A push bar of bent steel tube, 25 mm outside and 2 mm thick, moves a 95 kg steam cleaner. Each of its two ends needs a foot to join it to the cabinet's 1.5 mm rear panel.

- Datum: the tube's axis where it meets the panel, square to it.
- Two M6 nuts lie behind the panel, 31 mm above and 31 mm below the axis. They are pressed into a 2 mm steel rail, which is welded to the panel and takes the bar's load to the cabinet's corners.
- The bar is pushed with 300 N, so each foot passes 150 N into the panel. People also lean on it, 92 mm out from the panel.
- The tube has no other opening, and the bar is painted in an oven.
- Rental use, with frequent hosing.
- 240 a year.

Leaning on the bar tries to tip the foot about a horizontal line, so the plate is taller than it is wide: 84 × 38 mm, with a screw above the tube and one below. It is 3 mm S235, which welds readily to the tube. It is laser-cut flat, tumbled to take off the burr, and painted with the handle.

Between the tube and an M6 button head there is 31 − 12.5 − 5.25 = 13 mm, room for the weld and a straight hex key. The corners have an 8 mm radius, so they don't catch hands or cloths.

A third hole in the middle opens into the tube. Without it the welded bar would be a closed vessel, and its air would blow through the last weld and swell again in the paint oven. All three holes are 6.6 mm.

The panel covers the middle hole but doesn't seal it. With bare metal faces alone, hose water would creep behind the foot into the tube, which is bare inside and reaches 10.5 − 3.3 = 7.2 mm below the hole's lower edge, so water would stay there and rust the bar from within. So before each painted foot is screwed on, its back gets a closed ring of neutral silicone round the middle hole, a 3 mm bead about 20 mm across, which the screws press flat against the panel. The hole is thus open for the weld and the oven, and shut in use. Whenever the bar is taken off, both rings are cleaned away and laid afresh.

The part in CadQuery (millimetres):

```python
"""Handle foot. With a vent for the welded tube; a ring of silicone on the back, round the vent, shuts it when the foot is fitted"""

import cadquery as cq

PLATE_T = 3
CLEAR = {3: 3.4, 4: 4.5, 5: 5.5, 6: 6.6, 8: 9}
HANDLE_FOOT = (38, 84)
HANDLE_HOLES = 62

foot = (
    cq.Workplane("XY")
    .box(*HANDLE_FOOT, PLATE_T, centered=(True, True, False))
    .edges("|Z")
    .fillet(8)
    .faces(">Z")
    .workplane(origin=(0, 0, PLATE_T))
    .pushPoints([(0, -HANDLE_HOLES / 2), (0, HANDLE_HOLES / 2), (0, 0)])
    .hole(CLEAR[6])
)

result = foot
```
